Each of a dulcimer's three strings is tuned by a peg held only by friction, 180 pegs a year. The peg crosses a pegbox with cherry walls 5.5 mm thick and 23 mm apart. Its seats taper 1:30 and measure 7.6 mm across at the outer face on the player's grip side, 17 mm from the pegbox's middle. Strings of 0.30 to 0.56 mm arrive at the middle or 7 mm toward the grip and pull up to 100 N. The next peg on the same side is 37 mm away. It must turn by hand, hold when let go, and still work when a seat comes out 0.1 mm too large.

With a winding radius of 3.9 mm, 100 N asks for 0.39 N m of friction. The shank has the seats' 1:30 taper and is 0.04 mm larger, so pushing it in wedges it in both walls.

A seat 0.1 mm too large lets the peg in 3 mm further. The shank therefore runs 7 mm beyond the wall before the grip begins, and 11 mm out of the far wall.

Maple is harder than the cherry seats and keeps its shape. The peg is turned with the grain along it, then the grip is routed flat: 16.5 mm wide and 10 mm thick. Tuning up must overcome the string's 0.39 N m and at least as much friction, or the peg would not hold: 0.78 N m, which at that width needs about 47 N each from thumb and finger. That is a firm pinch. Easing the peg out slightly while turning brings it down toward the string's own 24 N; pushing it in again makes it hold. The end is dished by 0.8 mm.

The string hole is 1.6 mm across, 4 mm from the middle toward the grip. It lies between the two places where strings arrive, so one peg design serves all three.

The model, in CadQuery:

```python
"""Peg."""

import cadquery as cq

HEAD_W = 34
TAPER, SEAT_D, WEDGE = 1 / 30, 7.6, 0.04  # WEDGE: how much the pushed-in peg is larger than its seat
PEG_TIP, GRIP_FROM, GRIP_TO = -28, 24, 44
GRIP_W, GRIP_T, GRIP_CORNER_R = 16.5, 10, 1
GRIP_SHOULDER, GRIP_DISH = 3.5, 0.8
PEG_BLANK_D, PEG_CHAMFER = 20, 0.5
STRING_HOLE_D, STRING_HOLE_AT = 1.6, 4


def seat_d(along):
    """A peg seat's diameter, from the middle of the pegbox toward the grip."""
    return SEAT_D + (along - HEAD_W / 2) * TAPER


def peg_r(along):
    return (seat_d(along) + WEDGE) / 2


PEG_TURNED = [(peg_r(PEG_TIP) - PEG_CHAMFER, PEG_TIP), (peg_r(PEG_TIP + PEG_CHAMFER), PEG_TIP + PEG_CHAMFER),
              (peg_r(GRIP_FROM), GRIP_FROM), (PEG_BLANK_D / 2, GRIP_FROM + GRIP_SHOULDER), (PEG_BLANK_D / 2, GRIP_TO)]
DISH_R = (GRIP_W**2 / 4 + GRIP_DISH**2) / (2 * GRIP_DISH)


def cross_cylinder(r, z):
    return cq.Workplane("XZ", origin=(0, PEG_BLANK_D / 2, z)).circle(r).extrude(PEG_BLANK_D)


grip = cq.Workplane("XY").box(GRIP_W, GRIP_T, 4 * GRIP_TO).edges("|Z").fillet(GRIP_CORNER_R)
peg = (
    cq.Workplane("XZ")
    .polyline([(0, PEG_TIP), *PEG_TURNED, (0, GRIP_TO)])
    .close()
    .revolve(360, (0, 0, 0), (0, 1, 0))
    .intersect(grip)
    .cut(cross_cylinder(DISH_R, GRIP_TO - GRIP_DISH + DISH_R))
    .cut(cross_cylinder(STRING_HOLE_D / 2, STRING_HOLE_AT))
)

result = peg
```
